Behind a robot's front skirt, one piece must hold an LED board and join three skins at a tapered light. Datum: robot centre line, axle line and ground; x right, z up; mm.

- The skins are 2.5 thick and flush. Their outside is an arc in plan, with crown ahead of the axle / radius: 300/435 at z 108, 289/405 at z 150, 266/342 at z 210, 251/282 at z 270.
- Black panel: ends at x 81.
- Light: 0.5 inside an outline that runs from x 81 to 102 at z 113, and to 125 at z 262.
- Skirt: surrounds the light outside, below and above. Behind it, a bonded rib reaches up to z 107; its speaker grille starts at z 269.5.
- LED board: 140 x 10 x 1.6, self-adhesive, facing the light, with one lead at its upper end.
- The joint carries wiping and knocks; no screw heads may show.
- Indoor use.
- 200 a year.

Three thin skins meet here without screws, so the box is mainly a glued flange. It is 2.2 mm thick and follows their inner face with 0.1 mm left for adhesive. It reaches 10 mm behind the black panel and 9 mm behind the skirt's sloping edge.

That surface curves both ways and changes radius with height. Printing in PA12 powder gives it directly, with no mould to pay for at 200 a year, and white nylon reflects the light.

The board lies in a channel with a flat floor 152 x 13 mm and 2.2 mm walls, leaning back 21 degrees to follow the skirt roughly. Its LEDs stand about 15 to 18 mm behind the light, which spreads the dots. A hole 5 mm square in the upper end wall lets the lead out. The board goes in upper end first, as the flange overhangs that end by up to 3 mm.

The light is only 20 mm wide at its foot, so the channel stands upright near the inner edge. If it ran forward no wider than its floor, the flange would cover the back of the light, all but a slot 13 mm wide and 142 mm high. About 60% of the light, with the wide upper corner, would stay nearly dark. So the flange is open behind the light to within 3 mm of the light's edge all round. That bares about 78% of the light and leaves a land for its adhesive. The channel widens to that opening: beside the board its floor rises at 12 degrees toward the light's sloping edge, and so turns some light forward. Even so the wide upper corner, and the foot beyond the board's lower end, are lit less directly and will look dimmer.

CAD program (CadQuery, mm):

```python
"""Right light box. Its origin is the middle of the LED board's back: x runs up the board, y toward the robot's centre line, z toward the light."""

import math
import cadquery as cq

WALL = 2.5
BOND = 0.1
SEAM = 40
DRAFT, PAST = 2, 8  # lean of the flanks at the seam; how far the forms run on past it
# front half of the skirt: height, half width, reach, corner radius, nose and flank angles
SKIN = [
    (80, 264, 300, 50, 25, 20),
    (108, 264, 300, 50, 25, 20),
    (150, 261, 289, 60, 26, 21),
    (210, 256, 266, 86, 29, 24),
    (270, 251, 251, 114, 34, 28),
    (345, 245, 243, 135, 38, 31),
    (360, 242, 240, 132, 38, 31),
    (370, 235, 233, 125, 38, 31),
    (374, 230, 228, 120, 38, 31),
]
PANEL_HALF = 81
PANEL_FOOT = 113
BASE_LIGHT = [(PANEL_HALF, PANEL_FOOT), (102, PANEL_FOOT), (125, 262), (PANEL_HALF, 262)]
THIN = 2.2  # wall of the printed pieces
BASE_LED = cq.Location((91, -242, 188), (1, 0, 0), 69) * cq.Location((0, 0, 0), (0, 0, 1), 90)
LED_BOARD = (140, 10)
TRIM_GAP, LIGHT_LAND = 0.5, 3  # gap round the light; width of the flange behind its edge
CHANNEL_W, CHANNEL_RISE = 13, 12  # flat floor under the board; degrees at which it then rises toward the light's sloping edge


def stations(size):
    """Ends and middles of the five tangent arcs of half a plan: flank, corner, end, corner, flank."""
    half, reach, corner, nose, flank = size
    a, b, d = (math.radians(v) for v in (nose, flank, DRAFT))
    across = half - corner * (math.cos(b) - math.sin(a))
    along = reach + SEAM + PAST - corner * (math.cos(a) - math.sin(b))
    rise, run = math.sin(b) - math.sin(d), math.cos(d) - math.cos(b)
    det = math.sin(a) * rise - run * (1 - math.cos(a))
    end = (across * rise - along * run) / det
    wing = (along * math.sin(a) - across * (1 - math.cos(a))) / det
    x, y, turn, points = 0, reach, 0, [(0, -reach)]
    for radius, to in (
        (end, nose),
        (corner, (nose + 90 - flank) / 2),
        (corner, 90 - flank),
        (wing, 90 - (flank + DRAFT) / 2),
        (wing, 90 - DRAFT),
    ):
        to = math.radians(to)
        x += radius * (math.sin(to) - math.sin(turn))
        y += radius * (math.cos(to) - math.cos(turn))
        turn = to
        points.append((x, -y))
    return [(-x, y) for x, y in points[:0:-1]] + points


def row_at(z, inset=0):
    """The half's sizes at any height, on curves that pass through the rows and never overshoot them."""
    rows = SKIN
    rates = [[(v - u) / (b[0] - a[0]) for u, v in zip(a, b)] for a, b in zip(rows, rows[1:])]
    slopes = [rates[0], *([2 * p * q / (p + q) if p * q > 0 else 0 for p, q in zip(a, b)] for a, b in zip(rates, rates[1:])), rates[-1]]
    k = min(sum(r[0] <= z for r in rows), len(rows) - 1) - 1
    h = rows[k + 1][0] - rows[k][0]
    t, ends = (z - rows[k][0]) / h, list(zip(rows[k], rows[k + 1], slopes[k], slopes[k + 1]))[1:]
    half, reach, corner, nose, flank = ((1 + 2 * t) * (1 - t) ** 2 * a + t * (1 - t) ** 2 * h * p + t * t * (3 - 2 * t) * b + t * t * (t - 1) * h * q for a, b, p, q in ends)
    lean = [math.hypot(1, 6 * t * (1 - t) * (b - a) / h + (1 - t) * (1 - 3 * t) * p + t * (3 * t - 2) * q) for a, b, p, q in ends[:2]]
    return half - inset * lean[0], reach - inset * lean[1], corner - inset * min(lean), nose, flank


def half_plan(z, inset=0):
    points = stations(row_at(z, inset))
    plan = cq.Workplane("XY", origin=(0, 0, z)).moveTo(*points[0])
    for middle, end in zip(points[1::2], points[2::2]):
        plan = plan.threePointArc(middle, end)
    return plan.close().val()


def body(inset=0):
    """The solid inside the front half of the skirt."""
    levels = [a[0] + (b[0] - a[0]) * k / 3 for a, b in zip(SKIN, SKIN[1:]) for k in range(3)] + [SKIN[-1][0]]
    return cq.Workplane(obj=cq.Solid.makeLoft([half_plan(z, inset) for z in levels]))


def space_above(place, wall):
    """Everything on the light's side of a floor, or of the underside of its wall."""
    return (
        cq.Workplane(cq.Plane(place))
        .workplane(offset=-wall)
        .box(1000, 1000, 1000, centered=(True, True, False))
    )


def light_room(wall=0):
    """The room from the board out to the light, or that room with its walls."""
    channel = BASE_LED * cq.Location((0, -CHANNEL_W / 2, 0)) * cq.Location((0, 0, 0), (1, 0, 0), -CHANNEL_RISE)
    return (
        cq.Workplane("XZ")
        .polyline(BASE_LIGHT)
        .close()
        .offset2D(wall - TRIM_GAP - LIGHT_LAND, "intersection")
        .extrude(400)
        .intersect(space_above(BASE_LED, wall))
        .intersect(space_above(channel, wall))
    )


def light_box():
    """Bonded behind the skirt's opening: it joins skirt, light and panel, and holds the LED board."""
    (x0, z0), (x1, _), (x2, z1), _ = BASE_LIGHT
    lead = cq.Workplane(cq.Plane(BASE_LED * cq.Location((LED_BOARD[0] / 2 + 5, 0, 5)))).box(10, 5, 5)
    return (
        cq.Workplane("XZ")
        .polyline([(x0 - 10, z0 - 3.5), (x1 + 9, z0 - 3.5), (x2 + 9, z1 + 5), (x0 - 10, z1 + 5)])
        .close()
        .extrude(400)
        .edges("|Y")
        .fillet(4)
        .cut(body(WALL + BOND + THIN))
        .union(light_room(THIN))
        .intersect(body(WALL + BOND))
        .cut(light_room())
        .cut(lead)
    )


part = light_box()

result = cq.Workplane(obj=part.val().moved(BASE_LED.inverse))
```
